On a tester's column sits a vertical M8 stop screw, which pushes the loading arm's tail down to raise the pencil. The bracket that holds this screw is yours.

Measure from the top edge of the column's rear face, which is 16 mm wide. Two M3 screws come through the column from the front, 4 mm either side of the middle and 4.5 mm below the top, and stick out 6 mm. The stop screw stands 15 mm behind the face and has no other guide than your thread. It pushes with 52 N, and it's turned under that load dozens of times a day, lightly oiled.

Its knob, 18.5 mm across, comes down until it is level with the column's top. Its thicker shank starts 20 mm below the top and must be free to rise 8 mm. We build 300 a year.

The shank's 8 mm of rise leaves 12 mm of height for the bracket, and I use all of it, because the thread is the screw's only guide. That gives M8 a length of 1.5 diameters. The top lies flush with the column's, where it also stops the knob.

The push of 52 N acts 15 mm out and tries to tip the bracket up about its top edge. The M3 screws resist 4.5 mm below that edge, so they share 52 x 15/4.5 = 173 N, or 87 N each. That is little for an M3, and for 6 mm of thread in aluminium.

So a plain block of 6061-T6 will do, 27 x 16 x 12 mm, as wide as the column. It is milled and anodised, tapped through from the top and twice, blind, in its end face. Oil matters here: if this thread runs dry, the stainless screw will gall in the aluminium, tear the thread and perhaps seize.

CAD program (build123d, mm):

```python
"""Stop bracket. Origin at the top of the face that lies on the column."""

from build123d import *

PITCH = {3: 0.5, 4: 0.7, 5: 0.8, 6: 1, 8: 1.25, 10: 1.5}  # ISO 261 coarse
EDGE = 0.6  # bright chamfer on the aluminium bars
BRACKET_ENGAGED = 6
COLUMN_X = -136
COLUMN_L = 24
UPRIGHT_T = 16  # width of column and stop bracket
BRACKET_L = 27
BRACKET_H = 12
BRACKET_SCREW_Y = 4
BRACKET_SCREW_DROP = 4.5
BRACKET_X = COLUMN_X - COLUMN_L / 2
STOP_X = -163
STOP_D = 8
X = Vector(1, 0, 0)
SIDES = (-1, 1)
UNDER_PLANE = (Align.CENTER, Align.CENTER, Align.MAX)


def facing(at, way, across=None):
    """A place whose z axis points the given way, and its x axis across."""
    return Plane(at, x_dir=across, z_dir=way).location


def bore(d, depth):
    """A flat-bottomed or through hole under each current location."""
    Cylinder(d / 2, depth, align=UNDER_PLANE, mode=Mode.SUBTRACT)


def drill(d, depth):
    """A blind hole that ends in the drill's point."""
    bore(d, depth)
    with Locations((0, 0, -depth)):
        Cone(0, d / 2, 0.3 * d, align=UNDER_PLANE, mode=Mode.SUBTRACT)


def tap_depths(m, engaged):
    """How deep tap and drill go for a screw that enters by so much."""
    run_out = round(1.6 * PITCH[m], 1)
    return engaged + run_out, engaged + 2 * run_out


def tap(m, engaged):
    """A blind tapped hole."""
    thread, core = tap_depths(m, engaged)
    bore(m, thread)
    drill(round(m - PITCH[m], 1), core)


with BuildPart() as bracket:
    Box(BRACKET_L, UPRIGHT_T, BRACKET_H, align=(Align.MAX, Align.CENTER, Align.MAX))
    chamfer(bracket.edges().filter_by(Axis.Z), EDGE)
    with Locations((STOP_X - BRACKET_X, 0, 0)):
        bore(STOP_D, BRACKET_H)  # M8
    with Locations(*[facing((0, s * BRACKET_SCREW_Y, -BRACKET_SCREW_DROP), X) for s in SIDES]):
        tap(3, BRACKET_ENGAGED)

result = bracket.part
```
